- Covers the drive and cables on a robot's forearm. It carries no load but knocks and hands.
- Datum: elbow axis; x to the wrist axis at 200; z = 0 on the back of the metal plate that the shell closes onto. Other links turn at z = -2.
- Plate: round ends of 40.4 mm radius at the elbow and 41.9 at the wrist, joined by tangents, 12 mm high. Inside that edge it rises to z = 28.
- Cable: runs along the middle up to z = 40.
- Drive at x = 200: Ø62 up to z = 36, then Ø50 up to z = 74. Its leads reach 33 mm from the wrist axis, up to z = 72.
- M2.5 threads in the plate's sides at x = 60 and 140, z = 6.5.
- Must come off with a hand tool, for service.
- Dry rooms; 300 a year.

Most of the forearm needs only 40 mm of depth, but the drive needs 74. One deep box would be bulky, so the shell is 48 mm high with a round cap over the drive that rises to 77. With a 2.5 mm wall, the cap's roof clears the drive by 0.5 mm.

The double-curved shape repeats 300 times a year, so it is moulded in ABS. The flanks have 1.5° of draft. The cap tapers from about 42 to 37 mm radius, which still clears the leads. A 4 mm blend joins cap and roof.

The skirt reaches down to z = 0.5, clear of the turning links, and goes round the plate with 0.6 mm of play at its rim. The draft narrows this to 0.3 mm at z = 12, the top of the plate's edge. Four countersunk screws hold it from the sides. Moulding those holes would need slides in the tool, so they are drilled in a jig.

CAD program (FreeCAD, mm):

```python
"""Forearm shell."""

import math
import FreeCAD as App
import Part
from FreeCAD import Vector

LINK_L = 200
WALL, DRAFT = 2.5, 1.5                       # moulded shells
CLEARANCE = {2: 2.4, 2.5: 2.9, 3: 3.4, 4: 4.5, 5: 5.5, 6: 6.6}
SIDE_SCREW_X = (60, 140)
FORE_R = (43.5, 45)                          # at the elbow and at the wrist
FORE_RIM_Z = 0.5
FORE_TOP = 48
FORE_EDGE_R = 6
CAP_TOP, CAP_R, CAP_EDGE_R, CAP_BLEND_R = 77, (43, 37), 5, 4
FORE_SCREW_Z = 6.5


def polar(r, angle):
    return r * math.cos(math.radians(angle)), r * math.sin(math.radians(angle))


def slope(height, angle=DRAFT):
    return height * math.tan(math.radians(angle))


def link_outline(radii, inset, z):
    """Two round ends, a link's length apart, and their tangents."""
    r0, r1 = (r - inset for r in radii)
    angle = math.degrees(math.acos((r0 - r1) / LINK_L))
    (ax, ay), (bx, by) = polar(r0, angle), polar(r1, angle)
    a0, a1 = Vector(ax, ay, z), Vector(ax, -ay, z)
    b0, b1 = Vector(LINK_L + bx, -by, z), Vector(LINK_L + bx, by, z)
    return Part.Wire([
        Part.Arc(a0, Vector(-r0, 0, z), a1).toShape(),
        Part.LineSegment(a1, b0).toShape(),
        Part.Arc(b0, Vector(LINK_L + r1, 0, z), b1).toShape(),
        Part.LineSegment(b1, a0).toShape(),
    ])


def half_width(radii, x):
    return radii[0] + (radii[1] - radii[0]) * x / LINK_L


def screw_hole(point, along, d, depth, sink):
    """Clearance hole with a 90 degree countersink, entered at the point."""
    r = d / 2
    sink_depth = sink / 2 - r
    cone = Part.makeCone(sink / 2 + 0.1, r, sink_depth + 0.1, point - along * 0.1, along)
    bore = Part.makeCylinder(r, depth - sink_depth, point + along * sink_depth, along)
    return cone.fuse(bore)


def side_holes(radii, z, inset, **hole):
    return [screw_hole(Vector(x, side * (half_width(radii, x) - inset), z), Vector(0, -side, 0), **hole)
            for side in (1, -1) for x in SIDE_SCREW_X]


def drafted(radii, rim, top, edge_r, wall):
    """A link's moulded body; with a wall, the room inside it."""
    height = top - wall - rim
    body = Part.makeLoft([link_outline(radii, wall, rim),
                          link_outline(radii, wall + slope(height), top - wall)], True, True)
    top_edges = [e for e in body.Edges if e.CenterOfMass.z > top - wall - 0.01]
    return body.makeFillet(edge_r - wall, top_edges)


FORE_SHELL_HOLES = side_holes(FORE_R, FORE_SCREW_Z, slope(FORE_SCREW_Z - FORE_RIM_Z), d=CLEARANCE[2.5], depth=WALL + 0.2, sink=5.6)


def forearm_body(wall=0):
    """The forearm, with the round cap that rises over the drive at the wrist axis."""
    cap_z, cap_top = FORE_TOP - 8, CAP_TOP - wall
    r0, r1 = CAP_R[0] - wall, CAP_R[1] - wall + slope(wall, 10)
    cap = Part.makeCone(r0, r1, cap_top - cap_z, Vector(LINK_L, 0, cap_z))
    cap = cap.makeFillet(CAP_EDGE_R - wall, [e for e in cap.Edges if e.CenterOfMass.z > cap_top - 0.01])

    body = drafted(FORE_R, FORE_RIM_Z, FORE_TOP, FORE_EDGE_R, wall).fuse(cap).removeSplitter()

    def at_cap_foot(v):
        cap_r = r0 + (r1 - r0) * (v.Z - cap_z) / (cap_top - cap_z)
        return v.Z < FORE_TOP - wall + 0.01 and abs(math.hypot(v.X - LINK_L, v.Y) - cap_r) < 0.01

    # the edges where the cap meets the forearm
    foot = [e for e in body.Edges if e.Vertexes and all(at_cap_foot(v) for v in e.Vertexes)]
    return body.makeFillet(CAP_BLEND_R + wall, foot)


shell = forearm_body().cut(forearm_body(WALL))
for hole in FORE_SHELL_HOLES:
    shell = shell.cut(hole)

result = shell
Part.show(result)
```
